One inner frame is to hold a small robot's drives, speaker, cell and main board to its floor. x is rearward from the body's axis, z up from the ground.
- Posts at (−12, ±22.6) and (10, ±22.6), top z 14, for 2.6 mm screws.
- Gear cases stand from y ±29.5 to ±38.1, tops flat at z 32.2 from x −4 to 20. Tongues, 4 wide and 1.6 thick, rise 1.6 above at x −2 and 17 and need locating. An axle bush on each stands in to y ±27, at x −7 to −1 and z 17 to 23.
- Speaker, 36 across, at x −2: press its rim down at z 7.4; leads leave forward.
- Cell 51.5 × 34 × 8, centred x −6.5, on 0.5 tape. Its cover sits at z 25.2, held by 2 mm screws at (2.5, ±22.6).
- Main board underside z 31, 2.6 mm screws at (−18.5, ±22.6) and (17.5, ±22.6).
- Motors fill the rear from x 23.8.
- A hand on the robot pushes one wheel, at x −4 and y 43.5, up with 65 N.
- 50,000 a year.

Five neighbours at five heights would otherwise need five brackets. Injection moulded ABS makes them one piece: a 1.6 mm plate at z 14 with everything growing up or down from it.

Two arms, 21 mm wide and 1.6 thick, rise beside the cell and end in flanges over the gear cases, slotted for the tongues. A wheel's 65 N pulls an arm at 65 / (21 × 1.6) = 2 MPa. It pulls 15 mm ahead of the arm's middle, which adds 65 × 15 / (1.6 × 21² / 6) = 8 MPa at the front edge: 10 MPa in all, a quarter of what ABS bears. The same push also rolls the case inward, which bends the arm; ribs tie the rear board posts to the arms against that, and it needs a test. About the arm's foot, at y 27, the push makes 65 × 16.5 = 1070 N mm. Even if the case's seat on the floor takes a third of that, a bare arm, with 21 × 1.6² / 6 = 9 mm³, would see 80 MPa, twice what ABS bears. The rib at x 17.5 alone would leave the front, next to the wheel, bare, so each arm has a second rib, 1.2 thick, at x 6.3, from y 20 out to the arm and up to z 30. Counted through the arm's wall, and the rear one together with its board post, each rib is 8 mm deep. The two have 2 × 1.2 × 8² / 6 = 26 mm³ and, with the same help from the seat, see 28 MPa, 70% of what ABS bears. Above them 2 mm of each arm stays bare, because the main board is in the way; the test has to cover that too. The second rib clears a floor screw's head by 0.5 mm and leaves the mould 0.7 mm of steel beside the cell cover's post, which the toolmaker has to agree to. The arms lean 3°, so the mould's halves can shut along them.

Below, a ring presses the speaker's rim, with a gap in front for its leads. Above, a wall 2.8 mm high leaves the cell 2.5 mm in length and 1 in width. The tall posts are cored from below to avoid sink. Free-standing walls on the plate have 0.7 mm root radii.

The part in CadQuery (millimetres):

```python
"""Carrier."""

import math
import cadquery as cq

RIB_T = 1.2
DRAFT = 0.7
SHUT_OFF = 3  # lean of the edges along which one half of a mould shuts on the other
CORNER_R = 0.7
SMALL = (2, 1.6, 2.3, 4.4)
LARGE = (2.6, 2.1, 2.9, 5.2)
PILOT_L = 7
AXLE_X = -4
WHEEL_R = 20
SEAT_Y = 29.5  # inner faces of the gear cases
CASE_T = 1.6
CASE_R = 12.2
TONGUES = [2, 21]
TONGUE_W = 4
SPEAKER_X = -2
SPEAKER_Z = 6.2
SPEAKER_D = 36
CARRIER_Z, CARRIER_T = 14, 1.6
CARRIER_X, CARRIER_Y, POST_Y = (-22, 22.5), 25.6, 22.6
ARM_X, FLANGE_X, FLANGE_Y = (0.5, 21.5), -8, 37
ARM_Y = SEAT_Y - CORNER_R - CARRIER_T  # the arms' inside at the top: the corner under each flange clears the gear case
ARM_RIB_X, ARM_RIB_Y = 6.3, 20  # each arm's front rib passes between the cell cover and a floor screw's head
CARRIER_SCREWS = [(x, y) for x in (-12, 10) for y in (-POST_Y, POST_Y)]
CELL_X = -6.5
CELL = (51.5, 34, 8)
LID_X, LID_Z = 2.5, 25.2
MAIN_BOARD_Z = 31
BOARD_POSTS = [(x, y) for x in (-18.5, 17.5) for y in (-POST_Y, POST_Y)]


def tan(degrees):
    return math.tan(math.radians(degrees))


def both_sides(x, y):
    return [(x, -y), (x, y)]


def block(x0, x1, y0, y1, z0, z1):
    return cq.Solid.makeBox(abs(x1 - x0), abs(y1 - y0), abs(z1 - z0), cq.Vector(min(x0, x1), min(y0, y1), min(z0, z1)))


def peg(x, y, z0, z1, d, draft=0.0):
    """A round post or core pin that is d across at z0 and widens toward z1 by the draft."""
    h, base, way = abs(z1 - z0), cq.Vector(x, y, z0), cq.Vector(0, 0, math.copysign(1, z1 - z0))
    if draft:
        return cq.Solid.makeCone(d / 2, d / 2 + h * tan(draft), h, base, way)
    return cq.Solid.makeCylinder(d / 2, h, base, way)


def rib(x0, x1, y0, y1, z0, z1, draft=DRAFT):
    """A rib of that plan at z0, which widens toward z1 by the draft."""
    w, d, h = abs(x1 - x0), abs(y1 - y0), abs(z1 - z0)
    more, up = h * tan(draft), math.copysign(1, z1 - z0)
    middle = cq.Plane(((x0 + x1) / 2, (y0 + y1) / 2, (z0 + z1) / 2), (1, 0, 0), (0, -up, 0))
    return cq.Workplane(middle).wedge(w, h, d, -more, -more, w + more, d + more)


def rounded(x, z, w, d, r):
    """A rectangle with round corners, centred on x at that level."""
    return cq.Workplane(origin=(x, 0, z)).placeSketch(cq.Sketch().rect(w, d).vertices().fillet(r))


def edges_within(x, z, w, d):
    """Selects the edges at that level that lie inside a rectangle centred on x."""
    return cq.selectors.BoxSelector((x - w / 2, -d / 2, z - 0.1), (x + w / 2, d / 2, z + 0.1), boundingbox=True)


def post_core(x, y):
    """Cores a tall post of the carrier from below, up to its pilot hole."""
    return peg(x, y, MAIN_BOARD_Z - PILOT_L, CARRIER_Z - 1, LARGE[0], DRAFT)


top, clamp_z, (length, wide, _) = CARRIER_Z + CARRIER_T, WHEEL_R + CASE_R, CELL
pocket_x, rise = CELL_X + 0.75, clamp_z - CARRIER_Z
arm_x, arm_l = sum(ARM_X) / 2, ARM_X[1] - ARM_X[0]
foot_y, foot_l = ARM_Y - rise * tan(SHUT_OFF), arm_l - 2 * rise * tan(1)
posts = [(x, y, MAIN_BOARD_Z, LARGE) for x, y in BOARD_POSTS] + [(x, y, LID_Z, SMALL) for x, y in both_sides(LID_X, POST_Y)]

carrier = (
    rounded(sum(CARRIER_X) / 2, CARRIER_Z, CARRIER_X[1] - CARRIER_X[0], 2 * CARRIER_Y, 1.5)
    .extrude(CARRIER_T)
    .union(
        rounded(pocket_x, CARRIER_Z, length + 5.1 + 2 * CORNER_R, wide + 3.6 + 2 * CORNER_R, 2.2 + CORNER_R)
        .extrude(CARRIER_T)
    )
    .union(
        cq.Workplane(origin=(arm_x, 0, CARRIER_Z))
        .box(foot_l - 0.2, 2 * foot_y + CARRIER_T, CARRIER_T, centered=(True, True, False))
    )
)

# the cell's pocket
pocket = (
    rounded(pocket_x, top, length + 4.9, wide + 3.4, 2.1)
    .extrude(2.8, taper=DRAFT)
    .cut(rounded(pocket_x, top, length + 2.5, wide + 1, 0.9).extrude(2.8, taper=-DRAFT))
)

# presses on the speaker's rim
speaker_ring = cq.Workplane(obj=peg(SPEAKER_X, 0, CARRIER_Z, SPEAKER_Z + 1.2, SPEAKER_D - 0.4, -DRAFT)).cut(
    peg(SPEAKER_X, 0, CARRIER_Z, SPEAKER_Z + 1.2, SPEAKER_D - 3.4, DRAFT)
)

carrier = (
    carrier.union(pocket)
    .union(speaker_ring)
    .edges(edges_within(pocket_x, top, length + 5.7, wide + 4.2))
    .fillet(CORNER_R)
    .edges(edges_within(SPEAKER_X, CARRIER_Z, SPEAKER_D + 0.4, SPEAKER_D + 0.4))
    .fillet(CORNER_R)
    .cut(rib(SPEAKER_X - SPEAKER_D / 2 - 1, SPEAKER_X - 10, -3, 3, CARRIER_Z, 6, 1))  # way out for its leads
)

for s in (-1, 1):  # arms that hold the gear cases down
    arm = (
        cq.Workplane(origin=(arm_x, s * (foot_y + CARRIER_T / 2), CARRIER_Z))
        .rect(foot_l, CARRIER_T)
        .workplane(offset=rise)
        .center(0, s * (ARM_Y - foot_y))
        .rect(arm_l, CARRIER_T)
        .loft(ruled=True)
    )
    carrier = (
        carrier.union(arm)
        .union(block(FLANGE_X, ARM_X[1] + 0.1, s * ARM_Y, s * FLANGE_Y, clamp_z, clamp_z + CARRIER_T))
        .edges(
            cq.selectors.NearestToPointSelector((arm_x, s * foot_y, top))
            + cq.selectors.NearestToPointSelector((arm_x, s * (ARM_Y + CARRIER_T), clamp_z))
        )
        .fillet(CORNER_R)
    )
    for u in TONGUES:
        carrier = carrier.cut(
            block(
                AXLE_X + u - TONGUE_W / 2 - 0.1, AXLE_X + u + TONGUE_W / 2 + 0.1,
                s * (SEAT_Y - 0.1), s * (SEAT_Y + CASE_T + 0.1),
                clamp_z - CORNER_R, clamp_z + 2,
            )
        )

for x, y, z, screw in posts:
    carrier = carrier.union(peg(x, y, z, top, screw[3], DRAFT))
for x, y in BOARD_POSTS:  # tie the rear posts to the arms
    if x > ARM_X[0]:
        carrier = carrier.union(rib(x - RIB_T / 2, x + RIB_T / 2, y, math.copysign(ARM_Y + 0.2, y), MAIN_BOARD_Z - 1, top))
for s in (-1, 1):  # stiffen the arms near the wheels
    carrier = carrier.union(
        rib(ARM_RIB_X - RIB_T / 2, ARM_RIB_X + RIB_T / 2, s * ARM_RIB_Y, s * (ARM_Y + 0.2), MAIN_BOARD_Z - 1, top)
    )

for x, y, z, screw in posts:
    carrier = carrier.cut(peg(x, y, z, z - PILOT_L, screw[1], -0.5))
for x, y in BOARD_POSTS:
    carrier = carrier.cut(post_core(x, y))
for x, y in CARRIER_SCREWS:
    carrier = carrier.cut(peg(x, y, CARRIER_Z, top, LARGE[2]))

result = carrier
```
